We need a rod that joins the piston of a 40 mm air cylinder to the flat rod end of a gripper mechanism. Measure from the face where it seats on the piston.

The piston has a 12 mm socket, 3.35 mm deep, with a 9 x 1.5 O-ring on its floor that must keep the two air chambers apart. An M8 screw comes up through the piston, and its tip ends 10.6 mm above the seat face. The rod end has an M8 stud 12 mm long, and its shoulder sits at 43 mm.

Between them the rod slides 17.5 mm through a 16 mm bush and a polyurethane seal. Fully retracted, the bush ends at 36 mm. Fully run out, the last 8.5 mm stands clear for a spanner.

Load at 10 bar: 1,260 N push, 1,060 N pull, little side load. The air may be damp. 400 a year.

Damp air and a running seal ask for a bright surface that needs no coating, so the rod is stainless 303, turned and then ground to 15.96 mm where it runs.

A 2.2 mm spigot centres it in the piston. That leaves 1.15 mm for the 1.5 mm O-ring, a squeeze of about a quarter, which shuts the screw's path between the chambers.

Both ends are tapped M8, 15 mm deep. The two drillings stop with 7.7 mm of solid metal between them, so no air passes along the rod.

Spanner flats 13 mm across take up the top 7 mm. They begin at 36 mm, just where the bush ends when the rod is in, so their edges never enter it. Beside the thread they leave 2.5 mm of wall. The 20 degree taper at the tip does not save the seal from being cut: slid on from there, its lip drops onto the flats and must then climb their square foot at 36 mm, a sharp step of 1.5 mm. So the outer rim of the seat face has the same taper, 0.4 mm deep and 1.1 mm long. The rod goes through bush and seal spigot first, before the piston is screwed on, and the flats never pass either.

CAD program (CadQuery, mm):

```python
"""Piston rod."""

import cadquery as cq

LEAD = 0.3
PITCH = {3: 0.5, 4: 0.7, 5: 0.8, 6: 1, 8: 1.25}
CORE = {3: 2.5, 4: 3.3, 5: 4.2, 6: 5, 8: 6.8}
SEAL_LEAD = (0.4, 1.1)  # 20 degree lead-in for seals, across and along
SPIGOT_D, SPIGOT_L = 12, 2.2
ROD_D, ROD_PLAY, ROD_L, ROD_TAP, ROD_AF, ROD_FLAT = 16, 0.04, 43, 15, 13, 7


def drill_depth(thread, depth):
    return depth + 3 * PITCH[thread]


def tapped(body, face, thread, depth):
    """A blind tapped hole with a lead-in, in the middle of the selected face."""
    body = body.faces(face).workplane().cskHole(thread, thread + 2 * LEAD, 90, depth)
    return body.faces(face).workplane().hole(CORE[thread], drill_depth(thread, depth))


def turned(*points):
    """A half section through (diameter, z) points, revolved about z."""
    section = cq.Workplane("XZ").polyline([(d / 2, z) for d, z in points]).close()
    return section.revolve(360, (0, 0), (0, 1))


d, spigot = ROD_D - ROD_PLAY, SPIGOT_D - ROD_PLAY
across, along = SEAL_LEAD
rod = turned(
    (0, -SPIGOT_L),
    (spigot - 2 * LEAD, -SPIGOT_L),
    (spigot, LEAD - SPIGOT_L),
    (spigot, 0),
    (d - 2 * across, 0),
    (d, along),
    (d, ROD_L - along),
    (d - 2 * across, ROD_L),
    (0, ROD_L),
)  # it enters bush and seal spigot first
for end in (">Z", "<Z"):
    rod = tapped(rod, end, 8, ROD_TAP)
rod = rod.cut(
    cq.Workplane("XY", origin=(0, 0, ROD_L - ROD_FLAT))
    .pushPoints([(0, side * (ROD_AF + ROD_D) / 2) for side in (1, -1)])
    .rect(ROD_D, ROD_D)
    .extrude(ROD_FLAT)
)  # spanner flats

result = rod
```
